This screw drives a wafer lift: 50 mm/s at 1,500 rpm, 80 N rated, 130 N peak, and 750 N once in a while when the lift runs into a buffer. The height must hold without power.

Zero is the upper face of the bearing's inner ring, on the axis. The bearing is 10 x 19 x 7, with an inner ring of 12.8 mm outside; it is the only support. A nut M10 x 0.75 clamps the ring from below, between -7 and -12. A pulley with a 6.35 mm H7 bore sits from -12.4 to -31.1, its two M3 set screws at -15.2, 90° apart. Two acetal nuts, Tr10 x 2, travel between 5.2 and 79.2. The 12 mm bore above them narrows at 83.2 when the lift is at its lowest.

The motor gives 0.14 N m at most. The screw runs greased, in air at 45 °C. Build rate: 200 a year.

A lead of 2 mm turns 1,500 rpm into 50 mm/s. On a 9 mm pitch diameter that is an angle of 4.0°, against a friction angle of 7.1° at a friction of 0.12 on 15° flanks, so the load can't turn the screw. Lifting 80 N takes 80 x 4.5 x tan 11.1° = 71 N mm, half of what the motor has.

Thread and journals are turned on a centre from 303 bar, so they run true with only one bearing.

A 12 mm collar rests on the inner ring and stays clear of the outer one. The journal is 6.7 mm long, 0.3 short of the ring, so the nut clamps the ring and not a step. Between collar and thread a 7.2 mm relief lets the tool run out; at 750 N it bears 18 MPa.

The thread runs from 6 to 81.7 mm, 1.5 mm short of where the bore narrows. The drive end is 6.33 mm, with a flat 0.4 mm deep for one set screw; the other bears on the round.

The part in CadQuery (millimetres):

```python
"""Lead screw."""

import math
import cadquery as cq

PLATE_T = 12.7
SLIP = 0.02
END_CHAMFER = 0.5
BULKHEAD_Z = 101.6
BULKHEAD_TOP = BULKHEAD_Z + PLATE_T
SCREW_D = 10
LEAD = 2
SCREW_ROOT = 7.5
THREAD_ANGLE = 30
THREAD_TIP = 0.65  # the groove's floor in screw and nuts, for 0.1 of backlash, which a spring above the upper nut takes up
SCREW_TOP, SCREW_COLLAR_D, SCREW_COLLAR, SCREW_RELIEF_D, THREAD_FROM = 192, 12, 2, 7.2, 6
BEARING_BORE = 10
BEARING_W = 7
RETAINER_T = 4
JOURNAL_L = BEARING_W - 0.3  # short of the inner ring, which the bearing nut clamps against the collar
SHOULDER_Z = BULKHEAD_TOP - RETAINER_T
LOCK_THREAD_L, LOCK_RELIEF_D, LOCK_RELIEF_L = 5.5, 8.9, 1.2  # the relief lies beyond the journal, within this length
DRIVE_D, DRIVE_FLAT, DRIVE_FLAT_L, SCREW_END = 6.35, 0.4, 5, 70.7
PULLEY_FLANGE_T = 1.1
PULLEY_FACE = 11
HUB_H = 5.5
PULLEY_Z = 79.2
PULLEY_H = PULLEY_FACE + 2 * PULLEY_FLANGE_T
HUB_Z = PULLEY_Z + PULLEY_H + HUB_H / 2


def trapezoid_thread(root_d, crest_d, phase, start, end):
    """A right-hand groove from z = start to end, to be cut; it faces +x at z = phase."""
    mouth = crest_d / 2 + math.copysign(0.2, crest_d - root_d)
    half = THREAD_TIP / 2 + abs(mouth - root_d / 2) * math.tan(math.radians(THREAD_ANGLE / 2))
    section = [(root_d / 2, -THREAD_TIP / 2), (mouth, -half), (mouth, half), (root_d / 2, THREAD_TIP / 2)]
    cap = cq.Face.makeFromWires(cq.Wire.makePolygon([cq.Vector(x, 0, z) for x, z in section], close=True))
    edges = [cq.Wire.makeHelix(LEAD, LEAD, x, cq.Vector(0, 0, z)).Edges()[0] for x, z in section]
    turn = [cq.Face.makeRuledSurface(a, b) for a, b in zip(edges, edges[1:] + edges[:1])]
    first, last = math.floor((start - phase) / LEAD - 0.5), math.ceil((end - phase) / LEAD + 0.5)
    faces = [cap.translate(cq.Vector(0, 0, phase + k * LEAD)) for k in (first, last)]
    for k in range(first, last):
        faces += [face.translate(cq.Vector(0, 0, phase + k * LEAD)) for face in turn]
    return cq.Workplane(obj=cq.Solid.makeSolid(cq.Shell.makeShell(faces)))


def drive_flat(z):
    """The flat that a pulley's set screw bears on; z is its middle."""
    return (
        cq.Workplane("XY", origin=(DRIVE_D / 2 - DRIVE_FLAT, 0, z))
        .box(1, DRIVE_D, DRIVE_FLAT_L, centered=(False, True, True))
    )


top, end, step = SCREW_TOP - SHOULDER_Z, SCREW_END - SHOULDER_Z, -JOURNAL_L - LOCK_THREAD_L
r, root, seat, relief, drive = SCREW_D / 2, SCREW_RELIEF_D / 2, BEARING_BORE / 2, LOCK_RELIEF_D / 2, (DRIVE_D - SLIP) / 2
screw = (
    cq.Workplane("XZ")
    .polyline([
        (0, end), (drive - END_CHAMFER, end), (drive, end + END_CHAMFER), (drive, step),  # drive end
        (seat - END_CHAMFER, step), (seat, step + END_CHAMFER), (seat, -JOURNAL_L - LOCK_RELIEF_L),  # M10 x 0.75
        (relief, -JOURNAL_L - LOCK_RELIEF_L), (relief, -JOURNAL_L), (seat, -JOURNAL_L), (seat, 0),  # relief and journal
        (SCREW_COLLAR_D / 2, 0), (SCREW_COLLAR_D / 2, SCREW_COLLAR), (root, SCREW_COLLAR), (root, THREAD_FROM),  # collar and relief
        (r, THREAD_FROM), (r, top - r + root), (root, top), (0, top),
    ])
    .close()
    .revolve(360, (0, 0, 0), (0, 1, 0))
    .cut(drive_flat(HUB_Z - SHOULDER_Z))
    .cut(trapezoid_thread(SCREW_ROOT, SCREW_D, 0, THREAD_FROM, top), clean=False)
)

result = screw
```
